The far end of a linear module's frame needs a plate that carries the screw's floating bearing and an end stop. Coordinates are from the centre plane and the frame's underside; depths from the frame's end face.
- Frame end: M5 threads at (±28, 36) and (±17.5, 7.5), holes for 4 mm dowels at (±26, 8).
- Frame: 65 wide; inside its end, a circle of 40 mm about (0, 50) is free.
- T-slots, 6 deep, in the frame's sides at heights 16.5 and 54: M4 square nuts must enter here.
- Bearing: 22 outside, 6 wide, centred at (0, 50), from 1 mm inside the frame to 5 mm outside, free to slide. The screw's tip reaches 7.8 mm outside.
- Stop tube: a 31.9 mm spigot, 4 long, with a 36 mm shoulder that rests 6 mm inside the frame.
- A cover inside: two M3 screws at (±27, 75.3).
- Stop load 9 kN outward on the axis.
- Height below 85; 1,500 a year.

Bearing bore, stop seat and dowel holes must share one set-up, so the plate is milled from 6061-T6 bar.

A 37 mm boss reaches 6 mm into the frame. Its 32 mm seat is 4.5 mm deep, so the tube rests on its shoulder and not on its spigot. Behind it the 22 mm bore runs to 8.5 mm outside the frame, which leaves the screw's tip 0.7 mm to grow and a 2 mm closed wall.

The plate is 10.5 mm thick. The stop acts 14 mm above the upper screws, which bends the plate there: 9,000 x 14 / (47 x 10.5²/6) is about 146 MPa, below the alloy's yield strength of about 240. The screw heads sink 5 mm and keep 5.5 mm under them.

Side notches 8 mm high and 6 mm deep let nuts into the T-slots with the plate in place.

The model, in FreeCAD:

```python
"""End plate."""

import math

import FreeCAD as App
import Part
from FreeCAD import Vector

AXIS_Z = 50
EDGE = 0.3  # broken edges and the mouths of holes
LEAD_IN = 0.5
DRILL_POINT = 140
PITCH = {2: 0.4, 3: 0.5, 4: 0.7, 5: 0.8, 6: 1}  # ISO 261, coarse
CLEARANCE = {2: 2.4, 3: 3.4, 4: 4.5, 5: 5.5}  # ISO 273, medium
T_SLOT_Z = (16.5, 54)
MIDDLE_PORT = (28, 36)
LOWER_PORT = (17.5, 7.5)
END_SCREW = 5
DOWEL_AT = (26, 8)
DOWEL_L = 12
DOWEL_DRILL = 3.8
DOWEL_TIGHT = (3.98, DOWEL_L / 2, DOWEL_DRILL, 7.5)  # reamed P7: size and depth, drill and depth
BODY_W = 64  # the plate's width
BLOCK_BOTTOM, BLOCK_TOP, ROOF_W, ROOF_SLOPE, BLOCK_CHAMFER = 3, 84, 37, 20, 1
END_PLATE_T = 10.5
HEAD_SLOT_W, HEAD_SLOT_DEPTH = 9, 5
NOTCH_H, NOTCH_DEPTH = 8, 6
PLATE_THREAD_DEPTH = 7.8
NOTCH_R = 2.1  # the cutter's corner
BOSS_D, BOSS_H, STOP_SEAT_D, STOP_SEAT = 37, 6, 32, 4.5
FLOAT_D = 22
FLOAT_POCKET = 8.5
SMALL_SCREW = 3
COVER_SCREW = (27, 75.3)  # y, z of the cover's screws
SIDES = (-1, 1)


def both_sides(half):
    """A symmetric outline from its right half, listed upward."""
    return [*half, *[(-y, z) for y, z in reversed(half)]]


def pairs(shape, *spots):
    """Left and right copies of a hole on the inner end face."""
    return [shape.translated(Vector(0, side * y, z)) for y, z in spots for side in SIDES]


def turned(*points):
    """A solid from (radius, depth) points, revolved about x; depth runs along +x."""
    corners = [Vector(depth, 0, radius) for radius, depth in points]
    section = Part.Face(Part.makePolygon([*corners, corners[0]]))
    return section.revolve(Vector(0, 0, 0), Vector(1, 0, 0), 360)


def stepped_hole(d, depth, drill, drill_depth):
    """A chamfered hole of d over a drilled one with its point; the mouth is at x = 0."""
    point = drill / 2 / math.tan(math.radians(DRILL_POINT / 2))
    return turned(
        (0, 0),
        (d / 2 + EDGE, 0),
        (d / 2, EDGE),
        (d / 2, depth),
        (drill / 2, depth),
        (drill / 2, drill_depth),
        (0, drill_depth + point),
    )


def tap_drill(d, depth):
    """Diameter and depth of the hole under a thread."""
    return round(d - PITCH[d], 2), depth + 3 * PITCH[d]


def tapped_hole(d, depth):
    return stepped_hole(d, depth, *tap_drill(d, depth))


def seat(d, depth, lead=LEAD_IN):
    """A flat-bottomed bore with a lead-in; the mouth is at x = 0."""
    return turned((0, 0), (d / 2 + lead, 0), (d / 2, lead), (d / 2, depth), (0, depth))


def block_outline():
    """The plate's face at x = 0, with its lower corners and eaves chamfered."""
    slope = math.radians(ROOF_SLOPE)
    eave = BLOCK_TOP - (BODY_W - ROOF_W) / 2 * math.tan(slope)
    outline = both_sides([
        (BODY_W / 2 - BLOCK_CHAMFER, BLOCK_BOTTOM),
        (BODY_W / 2, BLOCK_BOTTOM + BLOCK_CHAMFER),
        (BODY_W / 2, eave - BLOCK_CHAMFER),
        (BODY_W / 2 - BLOCK_CHAMFER * math.cos(slope), eave + BLOCK_CHAMFER * math.sin(slope)),
        (ROOF_W / 2, BLOCK_TOP),
    ])
    corners = [Vector(0, y, z) for y, z in outline]
    return Part.Face(Part.makePolygon([*corners, corners[0]]))


def head_slot(y, z, out):
    """A seat for a screw head, open in the direction out."""
    centre = Vector(END_PLATE_T, y, z)
    across = out.cross(Vector(1, 0, 0)) * (HEAD_SLOT_W / 2)
    start, end = centre + across, centre - across
    reach = out * HEAD_SLOT_W
    arc = Part.Arc(start, centre - out * (HEAD_SLOT_W / 2), end).toShape()
    sides = Part.makePolygon([end, end + reach, start + reach, start])
    return Part.Face(Part.Wire([arc, *sides.Edges])).extrude(Vector(-HEAD_SLOT_DEPTH, 0, 0))


def head_slots(side_port):
    """Seats for four screw heads, open to the sides and to the underside."""
    slots = []
    for side in SIDES:
        slots.append(head_slot(side * side_port[0], side_port[1], Vector(0, side, 0)))
        slots.append(head_slot(side * LOWER_PORT[0], LOWER_PORT[1], Vector(0, 0, -1)))
    return slots


def plate_notches():
    """Ways for nuts into the frame's T-slots."""
    notches = []
    for side in SIDES:
        for z in T_SLOT_Z:
            corner = Vector(0, side * BODY_W / 2 - NOTCH_DEPTH, z - NOTCH_H / 2)
            notch = Part.makeBox(END_PLATE_T, 2 * NOTCH_DEPTH, NOTCH_H, corner)
            along_x = [e for e in notch.Edges if abs(e.CenterOfMass.x - END_PLATE_T / 2) < 0.01]
            notches.append(notch.makeFillet(NOTCH_R, along_x))
    return notches


plate = block_outline().extrude(Vector(END_PLATE_T, 0, 0))
plate = plate.makeChamfer(BLOCK_CHAMFER, [e for e in plate.Edges if e.CenterOfMass.x > END_PLATE_T - 0.01])

boss = Part.makeCylinder(BOSS_D / 2, BOSS_H, Vector(-BOSS_H, 0, AXIS_Z), Vector(1, 0, 0))
plate = plate.fuse(boss)

cuts = [
    *plate_notches(),
    *head_slots(MIDDLE_PORT),
    seat(STOP_SEAT_D, STOP_SEAT).translated(Vector(-BOSS_H, 0, AXIS_Z)),
    seat(FLOAT_D, BOSS_H - STOP_SEAT + FLOAT_POCKET).translated(Vector(STOP_SEAT - BOSS_H, 0, AXIS_Z)),
    *pairs(seat(CLEARANCE[END_SCREW], END_PLATE_T, EDGE), MIDDLE_PORT, LOWER_PORT),
    *pairs(stepped_hole(*DOWEL_TIGHT), DOWEL_AT),
    *pairs(tapped_hole(SMALL_SCREW, PLATE_THREAD_DEPTH), COVER_SCREW),
]
for tool in cuts:
    plate = plate.cut(tool)

result = plate.removeSplitter()
Part.show(result)
```
